Two steel cheeks hold the end of an actuator's rod between them, 36 mm apart. Three M12 bolts draw the cheeks together, and each needs something to keep the gap.

Clamping can reach 40 kN per bolt. The bolts also take the side load from the actuator, so the cheeks must stay firmly clamped. The rod's eye swings between the same cheeks: it reaches 17 mm round a pin 45 mm from the nearest bolt. Stay within 28 mm of the bolt's axis.

The place is exposed to rain. There are six in each lifter, 240 a year.

The gap and the bolt settle most of this. It is a plain tube, 36 long with a 13 mm bore that slips over the M12 bolt. I saw it from 6061-T6 tube, which needs no coat.

The outside diameter is the free choice. At 25 mm the ring has 358 mm² of section, so 40 kN presses it with 112 MPa, well under the alloy's yield of about 276. It also stays far inside the 28 mm allowed round the bolt.

Both ends are cut square, since they set the gap between the cheeks.

CAD program (CadQuery, mm):

```python
"""Ear spacer."""

import cadquery as cq

UPRIGHT_X = 205
UPRIGHT_W = 76
UPRIGHT_WALL = 4
BAR_IN = UPRIGHT_X - UPRIGHT_W / 2
PLATE = 12  # head plates, side plates, hub plate and the boom's cross plates
ARM_X = BAR_IN + UPRIGHT_WALL  # the tilt arms lie against the inner walls of the uprights
ARM_T = 20
BUSH_FLANGE = 1.5
END_PLAY = 0.5
BLOCK_X = ARM_X + ARM_T + BUSH_FLANGE + END_PLAY
BLOCK_W = 25
SIDE_X = BLOCK_X + BLOCK_W
CLEVIS_W = 60
EAR_X = SIDE_X + PLATE - CLEVIS_W


def round_bar(d, length, bore):
    return cq.Workplane("XY").circle(d / 2).circle(bore / 2).extrude(length)


SPACER = (25, SIDE_X - EAR_X - PLATE, 13)

result = round_bar(*SPACER)
```
